At the rear of a small drone, this part holds the battery plug against every push and pull of a pack change; heights are from the guard's deck and y runs toward the tail. It slides over two posts, 3.5 across, at (±10.7, 56.5) and is trapped under a plate at height 12, which ends at y 60. The XT30 plug, 10.2 × 5.2 × 9.5, stands pins up at (0, 64.3) with its foot at height 5, its long sides having grip grooves 0.4 deep and 1.1 high that start 0.7 above the foot, and its two 2.2 mm leads run forward beneath; an aerial's hub, 9 wide and 3.2 high, lies at y 73.7, height 1, behind the deck's end at y 66, and a cover 21.2 wide inside is screwed on from both sides at y 65, height 10.2, with M2 thread-forming screws. Yearly need: 6,000.

Plugging in pushes the connector down, unplugging pulls it up, and each needs its own stop. The pocket's floor is cut by an 8.8 wide channel for the leads, so the 10.2 wide plug rests on a ledge at each end. Against the pull, two sprung tongues, 4.4 wide, snap 0.35 deep barbs into the plug's lower grooves. The barbs' flat undersides sit 0.1 above the grooves' lower edge: level with it, a plug whose lip is a few hundredths thicker than 0.7 would keep them from snapping in, and then only friction would hold it. The plug can rise by that 0.1 before the barbs catch it, and the grooves have 0.03 to spare above them. No glue or extra part is needed, which calls for a tough, springy plastic: moulded PA6.

The block's front edge and its two sleeves fill the 12 mm between deck and plate, so it can't lift. Octagonal sleeves, 7.6 across the flats, slide over the posts with a slightly tapered bore.

Behind the block a thin tray steps down past the deck's end to cradle the aerial's hub, then rises to close the cover's underside. Cores from below keep the walls thin beside the plug. Side slides form the 1.6 pilot holes for the cover's screws.

The model, in build123d:

```python
"""Tail base."""

from build123d import *

POST_H = 12
POST_D = 3.5
M2_PILOT = 1.6
DRAFT = 1
TAIL_POST = (10.7, 56.5)
TAIL_SLEEVE_D, TAIL_BLOCK, TAIL_CHANNEL = 7.6, (21, 58.8, 68.3), (8.8, 5)
TRAY = [(67, 0), (70, 0), (71.3, -1.8), (76, -1.8), (78.3, 3.4), (86, 3.4), (86, 4.6), (77.5, 4.6), (75.2, -0.6), (71.9, -0.6), (70.6, 1.2), (67, 1.2)]  # y and z
TRAY_PLAN = [(0, 67, 0), (10.4, 67, 0), (10.4, 69.3, 0), (8.5, 83.4, 0), (6.3, 85.5, 0), (0, 85.5, 0)]
TAIL_SCREW_Y = 65
TAIL_SCREW_Z = 10.2
XT30 = (10.2, 5.2, 9.5)
XT30_Y = 64.3
XT30_PLAY = 0.1
XT30_GROOVES, XT30_GROOVE = (0.7, 2.3), (7, 0.4, 1.1)  # its grip grooves: heights; length, depth and width
TONGUE_W, TONGUE_T, TONGUE_ROOT, TONGUE_SLIT, BARB = 4.4, 1.2, 10.8, 0.8, 0.35  # two tongues of the base snap into the lower grooves
UP = (Align.CENTER, Align.CENTER, Align.MIN)


def both(points):
    """Each point with its mirror image across the centre line."""
    return [(side * p[0], *p[1:]) for p in points for side in (1, -1)]


def symmetric(half):
    """A whole outline from its left half, which starts and ends on the centre line."""
    return half[1:-1] + [(-p[0], *p[1:]) for p in half[-2:0:-1]]


def outline(corners):
    """A face through corners (x, y) or (x, y, radius)."""
    area = sum(a[0] * b[1] - a[1] * b[0] for a, b in zip(corners, corners[1:] + corners[:1]))
    corners = corners if area > 0 else corners[::-1]
    face = Face(Wire.make_polygon([c[:2] for c in corners]))
    for x, y, radius in (c for c in corners if len(c) > 2 and c[2]):
        face = face.fillet_2d(radius, [face.vertices().sort_by_distance((x, y, 0))[0]])
    return face


def tail_base_rooms():
    """The plug's pocket from above; from below the wire channel, two cores, and the room round the tongues."""
    width, front, back = TAIL_BLOCK
    with BuildPart() as pocket:
        with BuildSketch(Plane.XY.offset(TAIL_CHANNEL[1])):
            with Locations((0, XT30_Y)):
                Rectangle(XT30[0] + 2 * XT30_PLAY, XT30[1] + 2 * XT30_PLAY)
        extrude(amount=POST_H, taper=-0.6)
    with BuildPart() as below:
        with BuildSketch():
            with Locations((0, (front + back) / 2)):
                Rectangle(TAIL_CHANNEL[0], back - front + 1)
        extrude(amount=TAIL_CHANNEL[1], taper=DRAFT)
        with BuildSketch():
            with Locations(both([(width / 2 - 2.4, XT30_Y - 0.3)])):
                RectangleRounded(2.2, 5.6, 0.6)
        extrude(amount=TAIL_SCREW_Z - 2, taper=DRAFT)
        with BuildSketch(Plane.XY.offset(TAIL_CHANNEL[1])):
            with Locations(both([((TONGUE_W + TONGUE_SLIT) / 2, (front + back) / 2)])):
                Rectangle(TONGUE_SLIT, back - front + 1)
            with Locations((0, XT30_Y - XT30[1] / 2 - XT30_PLAY - TONGUE_T)):
                Rectangle(TAIL_CHANNEL[0] - 0.4, 3, align=(Align.CENTER, Align.MAX))
        extrude(amount=TONGUE_ROOT - TAIL_CHANNEL[1], taper=0.6)
    return pocket.part, below.part


width, front, back = TAIL_BLOCK
with BuildPart() as tray:
    with BuildSketch(Plane.YZ):
        add(outline(TRAY))
    extrude(amount=width, both=True)
    with BuildSketch():
        add(outline(symmetric(TRAY_PLAN)))
    extrude(amount=POST_H, both=True, mode=Mode.INTERSECT)
with BuildPart() as base:
    with BuildSketch():
        with Locations((0, (front + back) / 2)):
            Rectangle(width + 0.2, back - front)
    extrude(amount=POST_H, taper=0.6)
    with BuildSketch():
        with Locations(both([TAIL_POST])):
            RegularPolygon(TAIL_SLEEVE_D / 2, 8, major_radius=False, rotation=22.5)
    extrude(amount=POST_H, taper=0.6)
    add(tray.part)
    with Locations(both([TAIL_POST])):
        Cone(POST_D / 2 + 0.25, POST_D / 2 + 0.12, POST_H, align=UP, mode=Mode.SUBTRACT)
    add(list(tail_base_rooms()), mode=Mode.SUBTRACT)
    with BuildSketch(Plane.YZ):
        # the barbs clear the plug's lip by the play, so that a thick lip still lets them snap in
        catch, wall, tip = TAIL_CHANNEL[1] + XT30_GROOVES[0] + XT30_PLAY, XT30[1] / 2 + 2 * XT30_PLAY, XT30[1] / 2 - BARB
        for way in (1, -1):
            add(outline([(XT30_Y + way * y, catch + z) for y, z in ((wall, 0), (tip, 0), (tip, 0.2), (wall, XT30_GROOVE[2] + 0.3))]))
    extrude(amount=TONGUE_W / 2 - 0.2, both=True)
    with Locations(Plane.YZ * Pos(TAIL_SCREW_Y, TAIL_SCREW_Z)):
        Cylinder(M2_PILOT / 2, 2 * width, mode=Mode.SUBTRACT)

result = base.part
```
